A round interface plate sits in a recess on top of a motor's housing and must keep out spray to IP55. This is the seal under it.

All sizes are from the plate's centre. The plate is 66 mm in diameter, the recess 66.4 mm. Below the plate, the housing has an opening 46.6 mm square with 9 mm corner radii. The plate rests on four round stops, 5 mm in diameter and 1 mm high, at radius 29 mm, at 0, 90, 180 and 270°. Two of them take the plate's screws, M2.5, which are all that presses the seal together, and water can run down them.

Customers change the plate on the machine, several times in its life, and the seal should stay behind in the housing. We need 3,000 a year.

Two small screws can't squeeze a solid rubber ring of this size, so I take closed-cell EPDM foam, 1.5 mm thick. The stops bring it down by a third, to 1 mm, at whatever torque the customer uses. One side is self-adhesive and sticks to the recess, so the seal stays put when the plate comes off.

The outline is the plate's 66 mm circle less the square opening. At the opening's corners 3.8 mm of foam remain.

The stops are the awkward places. With round holes the foam would lie on both sides of a screw, and water coming down the screw would sit inside the seal. I cut slots 5.2 mm wide that are open to the outside, so the sealing line passes inside the screws. There it is 3.1 mm wide, its narrowest. A steel-rule die cuts it all in one stroke.

The model, in build123d:

```python
"""Module gasket."""

from build123d import *

GASKET_T = 1.5
MODULE_D = 66
MODULE_OPENING = (46.6, 46.6)
MODULE_OPENING_R = 9
MODULE_STOP_R, MODULE_STOP_D = 29, 5  # the plate bears on four stops, two of which take its screws; their countersinks earth it


def module_gasket_outline():
    with BuildSketch() as gasket:
        Circle(MODULE_D / 2)
        RectangleRounded(*MODULE_OPENING, MODULE_OPENING_R, mode=Mode.SUBTRACT)
        with PolarLocations(MODULE_STOP_R + 3, 4):  # it passes inside the stops
            SlotCenterToCenter(6, MODULE_STOP_D + 0.2, mode=Mode.SUBTRACT)
    return gasket.sketch


outline = module_gasket_outline()
thickness = GASKET_T

with BuildPart() as piece:
    extrude(outline, amount=thickness, dir=(0, 0, 1))

result = piece.part
```
